When a student looks at the robot's knee from the front, there is an open view of belt and gears between the thigh and shin shells. We want that closed, and fingers kept out. Two per robot, 10 a year.

Sizes are from the knee's axis and the leg's centre plane.
- The thigh has two side plates, each 5 mm thick, with their middles 42.5 mm inward and 47.5 mm outward. Their front edges are 27 mm ahead of the axis, with M3 threads 7 mm deep at axis height and 33 mm above.
- A pulley, 41 mm across, turns on the knee axis outside the outer plate and reaches 64 mm outward. Its belt runs up to the motor's pulley, whose top is 97 mm above the axis.
- The shin swings backward, away from this area.
- Between the two plates, cables cross the line of the front edges from 45 mm above the axis upward.

The plates are already braced, so the part carries no load. Indoor use.

With no load to carry, this can be the lightest part that feels solid: 2 mm of PA12 all over. A flat plate of 99 × 52 mm and a box of 127 × 55 × 16 mm make 33.8 cm³, about 34 g. Aluminium of the same size would weigh 91 g.

The flat plate is screwed on the front edges of both thigh plates. Inward it ends 2 mm past the plate. Outward it runs into the front wall of the box, which hides the belt.

It reaches from 12 mm below the axis to 40 mm above. The upper edge stops short of the cables.

The flat plate alone would not keep fingers out. The pulley reaches 20.5 mm below the axis, so 8.5 mm of it would stay bare under the plate, and the gap between the two narrows upward from 10 to 6.5 mm: the turning pulley could draw a finger in. A finger could also pass round the outward end, or over the upper edge to the belt. So the part boxes in the belt and both its pulleys: from 52 to 68 mm outward, from 25 mm below the axis to 102 mm above, and back to 26 mm behind it. The box has 2 mm walls all round and is open only toward the outer plate, so the part slides on from the outside, before the thigh shell. It stands 2 mm off that plate, to clear the screw heads there. The large pulley has 2 mm to spare at its end and 2.5 mm below. The cables run inward of the box.

One way in is left, through the outer plate itself. It has a window of 42 × 32 mm right behind the belt, from 31 to 73 mm above the axis, and a finger between the two plates can reach through. We ask the plate's designer to leave this window out, which adds 18 g to each plate.

Four 3.4 mm holes match the threads. The corners are rounded to 4 mm, but the box's lower rear one to 14 mm: the outer plate is round there, and a sharper corner would stand open beside it.

The part is powder printed and dyed black. It can share a build with other nylon parts, so ten a year need no setup of their own. The model is the left leg's part. The right leg's is its mirror image, so a year takes five of each.

The model, in FreeCAD:

```python
"""Left knee cover. x outward from the leg's centre plane, y up from the knee's axis, z to the front, 0 in the middle of the flat plate's thickness."""

import math
import FreeCAD as App
import Part
from FreeCAD import Vector

WALL = 2
CLEAR = {2: 2.4, 2.5: 2.9, 3: 3.4, 4: 4.5, 6: 6.6}  # clearance holes
LEG_OUT = 41


def grid(us, vs):
    return [(u, v) for u in us for v in vs]


PLATE = 5
INNER = -40  # facing sides of the two plates of a thigh or shin
HUB_X = 4  # where the pitch hubs bear
OUTER = HUB_X + LEG_OUT
KNEE_COVER, KNEE_COVER_SCREWS = (INNER - PLATE - 2, OUTER + 20, -12, 40), (0, 33)  # closes the gap between the shells: from x, to x, and heights above the axis
LIMB = 54  # width of the legs' plates
KNEE_AXIS_Z = -(LIMB + WALL) / 2
BELT_BOX = (OUTER + PLATE + 2, OUTER + 23, -25, 102, 26)  # keeps fingers from the belt and its pulleys: from x, to x, heights above the axis, and reach behind it
BOX_CORNER = 14  # the lower rear one, where the outer plate is round


def outline(corners):
    """A rectangular face from corners (point, radius)."""
    ends = []
    for k, (point, radius) in enumerate(corners):
        before = (point - corners[k - 1][0]).normalize()
        after = (corners[(k + 1) % len(corners)][0] - point).normalize()
        middle = point + (after - before) * (radius * (1 - math.sqrt(0.5)))
        ends.append((point - before * radius, middle, point + after * radius))
    edges = []
    for k, (start, middle, end) in enumerate(ends):
        edges.append(Part.Arc(start, middle, end).toShape())
        edges.append(Part.LineSegment(end, ends[(k + 1) % len(ends)][0]).toShape())
    return Part.Face(Part.Wire(edges))


KNEE_COVER_HOLES = grid((INNER - PLATE / 2, OUTER + PLATE / 2), KNEE_COVER_SCREWS)

x0, x1, y0, y1 = KNEE_COVER
bottom, top = -WALL / 2, WALL / 2
plate = outline([(Vector(x, y, bottom), 4) for x, y in ((x0, y0), (x1, y0), (x1, y1), (x0, y1))])
plate = plate.extrude(Vector(0, 0, WALL))
for x, y in KNEE_COVER_HOLES:
    plate = plate.cut(Part.makeCylinder(CLEAR[3] / 2, WALL + 2, Vector(x, y, bottom - 1)))

near, far, low, high, behind = BELT_BOX
rear = KNEE_AXIS_Z - behind
box = outline([
    (Vector(near, low, top), 4),
    (Vector(near, high, top), 4),
    (Vector(near, high, rear), 4),
    (Vector(near, low, rear), BOX_CORNER),
]).extrude(Vector(far - near, 0, 0))

# the room inside, open toward the outer plate
room = outline([
    (Vector(near, low + WALL, top - WALL), 4 - WALL),
    (Vector(near, high - WALL, top - WALL), 4 - WALL),
    (Vector(near, high - WALL, rear + WALL), 4 - WALL),
    (Vector(near, low + WALL, rear + WALL), BOX_CORNER - WALL),
]).extrude(Vector(far - near - WALL, 0, 0))

result = plate.fuse(box.cut(room)).removeSplitter()
Part.show(result)
```
